- The plate on which three candles stand in a metal lantern; wax and embers must not fall through it.
- It sits between four upright skirt walls of 0.6 mm steel. Their inner faces are 384.4 mm apart lengthwise and 154.4 mm across, and their top edges are level with the floor's top face.
- The skirts stop 6 mm short of each corner.
- Angle strips stand on the floor along all four walls, with flanges reaching 17 mm inward from the skirts' outer faces. They are joined to it.
- Load: 10 N of candles, and twice that when the lantern is snatched up.
- Indoors, near flames; painted with the body.
- 1,000 a year.

The floor has to stay closed and hand its load to four thin walls. I make it an unpierced plate of 0.6 mm DC01 steel with four rims folded down, 384.4 x 154.4 mm outside, so that the rims lie against the skirts.

The rims point down to leave the top clear for candles and for the strips' flanges. Each is 12 mm deep. The bend takes 1.4 mm of that, and the flat that remains is more than the 8 mm lap a spot weld needs. The rims also stiffen the edges of the thin plate.

At 1,000 a year I laser cut the blank and fold it on a press brake with a 0.8 mm inside radius. The corners are relieved so that the bends do not tear into each other, and neighbouring rims stop 0.5 mm apart, so no rim fouls the next as it comes round.

Folding alone does not quite close the floor: each relief leaves an opening 1.4 mm square at the corner, where the strips' flanges meet and do not cover it, and melted wax could run out. Beside it, past the ends of the skirts, a slit up to 0.6 mm wide is open between the rims and the lantern's corner post. A weld in the opening would leave the slit, so once the body is painted I have each corner filled from above with heat-resistant silicone sealant, over both the opening and the slit.

The part in FreeCAD (millimetres):

```python
"""Floor. Unpierced but for the corner reliefs, which are sealed once the body is painted, so that wax and embers stay inside the angle strips."""

import FreeCAD as App
import Part
from FreeCAD import Vector

T, R = 0.61, 0.8                            # sheet thickness of floor and skirts, and inside bend radius
POST_T = 1.21
CORNER_GAP = 0.5
LENGTH = 388                                # over the lantern's corner posts, which stand outside the skirts and are POST_T thick
DEPTH = 158
FLOOR_RIM = 12
WALL_X, WALL_Y = LENGTH / 2 - POST_T, DEPTH / 2 - POST_T
length = 2 * (WALL_X - T)
width = 2 * (WALL_Y - T)
rim = FLOOR_RIM
t = T
r = R


def rounded_block(dx, dy, top, radius):
    block = Part.makeBox(dx, dy, rim, Vector(-dx / 2, -dy / 2, top - rim))
    edges = [e for e in block.Edges if e.CenterOfMass.z > top - 0.01]
    return block.makeFillet(radius, edges)


def four_blocks(x_spacing, y_spacing, dx, dy, height):
    return [
        Part.makeBox(
            dx, dy, height,
            Vector(sx * x_spacing / 2 - dx / 2, sy * y_spacing / 2 - dy / 2, -height),
        )
        for sx in (-1, 1)
        for sy in (-1, 1)
    ]


box = rounded_block(length, width, 0, r + t)
hollow = rounded_block(length - 2 * t, width - 2 * t, -t, r)
corners = four_blocks(length - r - t, width - r - t, r + t, r + t, r + t)
gaps = four_blocks(length - t, width - 2 * t - CORNER_GAP, t, CORNER_GAP, rim)

result = box.cut(hollow)
for relief in corners + gaps:
    result = result.cut(relief)
result = result.removeSplitter()

Part.show(result)
```
